- Backbone of a vertical screw lift in a robot's tower. It keeps two rails and the screw's blocks parallel.
- Datum: screw's centre line; z = 0 at the plate's foot. Room above ends at z 581.5.
- Two posts behind, x ±70 to ±90: M5 screws at x ±80, z 20, 290 and 560.
- Rails, 15 mm wide and 470 mm long, at x ±45 from z 85. M3 holes every 40 mm, the first at z 100.
- Three blocks at z 13, 73 and 562: M5 screws at x ±15, 3 mm dowels at x ±24.
- Switches: M3 at x 66.5 and 85.5, z 142 and 546.
- At a jam the lift forces upper and lower block apart with 500 N, up to 46 mm in front of the plate.
- Mass high in the tower is unwelcome. 100 a year.

Accuracy comes from holes made in one jig, so the posts behind may be plain sawn profile. The plate is 6 mm aluminium, 180 mm wide, laser cut, with all screw and dowel holes then made together.

Each rail lies against two dowels 400 mm apart, which set it straight without measuring. Seven M3 threads hold it, in every second rail hole and the last. The dowel holes are 2.98 mm, a press fit.

Between the post screws and switches the plate narrows to 120 mm, and three windows of 50 x 105 mm open its middle. Together they save about 0.6 kg.

At a window 70 mm of width remains, or 64 mm beside rail screws. A jam bends that by 500 x 49 N mm on 64 x 6² / 6 mm³, about 64 MPa, without counting the help of rails and posts.

The model, in build123d:

```python
"""Lift plate, drawn lying flat. Its y is the height above the ground: the brief's z = 0 is y = 715 here. Its face toward the screw lies on z = 0."""

from build123d import *

def pair(a, x=0.0, y=0.0):
    return [(x + a / 2, y), (x - a / 2, y)]


def both_sides(points):
    return [(side * x, y) for side in (1, -1) for x, y in points]


HEIGHT = 1871
CLEAR = {3: 3.4, 4: 4.5, 5: 5.5, 6: 6.6}  # ISO 273 medium
SWITCH_PITCH = 19
TRIM_Z = 210
TRIM_T = 5
SHELL_Z0 = TRIM_Z + TRIM_T
FLOOR_Z, FLOOR_T = SHELL_Z0 + 0.5, 6
FLOOR_TOP = FLOOR_Z + FLOOR_T
POST_X = 80
POST_W = 20
POST_LENGTH = 1075
POST_SIDE = POST_X + POST_W / 2
TOP_Z = FLOOR_TOP + POST_LENGTH
TIP_H = 6
MAST_LENGTH = 1000
MAST_Z0 = HEIGHT - TIP_H - MAST_LENGTH
STROKE = 400
OVERRUN = 2
CARRIAGE_H = 50
CARRIAGE_FLANGE = 12
CARRIAGE_Z = MAST_Z0 - CARRIAGE_H
LIFT_T = 6
LIFT_Z0 = 715
LIFT_Z1 = TOP_Z
LIFT_WAIST, LIFT_NOTCHES = 60, [(757, 837), (880, 983), (1027, 1240)]
LIFT_POST_HOLES = both_sides([(POST_X, 735 + 270 * i) for i in range(3)])
WAY_X, WAY_Z, WAY_L, WAY_HOLES = 45, 800, 470, [15 + 40 * i for i in range(12)]  # MGN15 rail
DOWEL_D = 3
DOWEL_PITCH = 48
DOWEL_PRESS = 2.98
BUFFER_H = 15
THRUST_TOP = CARRIAGE_Z - OVERRUN - BUFFER_H
THRUST_H = 20
BLOCK_PITCH = 30
STEADY_Z, STEADY_H = MAST_Z0 + STROKE + OVERRUN + 3, 14
MOTOR_Z = 723
MOUNT_T = 10
FLAG_X, FLAG_Z = 76, MAST_Z0 - CARRIAGE_FLANGE / 2
UP = (0, 0, 1)
HANGING = (Align.CENTER, Align.CENTER, Align.MAX)


def level(z, points):
    return [(x, y, z) for x, y in points]


def facing(way, spots):
    """A place at each spot, with its z along way."""
    return [Plane(spot, z_dir=way).location for spot in spots]


def holes(way, spots, d, depth):
    """Holes into a face that looks along way."""
    with Locations(*facing(way, spots)):
        Cylinder(d / 2, depth, align=HANGING, mode=Mode.SUBTRACT)


def rounded(w, l, r, x=0.0, y=0.0, on=Plane.XY):
    with BuildSketch(on) as outline:
        with Locations((x, y)):
            RectangleRounded(w, l, r)
    return outline.sketch


WAY_SCREWS = both_sides([(WAY_X, WAY_Z + z) for z in WAY_HOLES[::2] + WAY_HOLES[-1:]])
WAY_DOWELS = both_sides([(WAY_X - 7.5 - DOWEL_D / 2, WAY_Z + z) for z in (35, WAY_L - 35)])
LIFT_SWITCHES = [(FLAG_X, FLAG_Z - OVERRUN), (FLAG_X, FLAG_Z + STROKE + OVERRUN)]  # each trips 0.5 past the stroke, and stays so up to the buffer
LIFT_SWITCH_HOLES = [hole for x, z in LIFT_SWITCHES for hole in pair(SWITCH_PITCH, x, z)]
BLOCK_ZS = (MOTOR_Z + MOUNT_T / 2, THRUST_TOP - THRUST_H / 2, STEADY_Z + STEADY_H / 2)
BLOCK_HOLES, BLOCK_DOWELS = ([hole for z in BLOCK_ZS for hole in pair(pitch, 0, z)] for pitch in (BLOCK_PITCH, DOWEL_PITCH))

with BuildPart() as plate:
    extrude(rounded(2 * POST_SIDE, LIFT_Z1 - LIFT_Z0, 5, 0, (LIFT_Z1 + LIFT_Z0) / 2), -LIFT_T)
    for z in (910, 1045, 1180):
        extrude(rounded(50, 105, 12, 0, z), -LIFT_T, mode=Mode.SUBTRACT)
    for z0, z1 in LIFT_NOTCHES:
        for x, _ in pair(2 * POST_SIDE):
            extrude(rounded(2 * (POST_SIDE - LIFT_WAIST), z1 - z0, 12, x, (z0 + z1) / 2), -LIFT_T, mode=Mode.SUBTRACT)
    holes(UP, level(0, LIFT_POST_HOLES + BLOCK_HOLES), CLEAR[5], LIFT_T)
    holes(UP, level(0, WAY_DOWELS + BLOCK_DOWELS), DOWEL_PRESS, LIFT_T)
    holes(UP, level(0, WAY_SCREWS + LIFT_SWITCH_HOLES), 3, LIFT_T)

result = plate.part
```
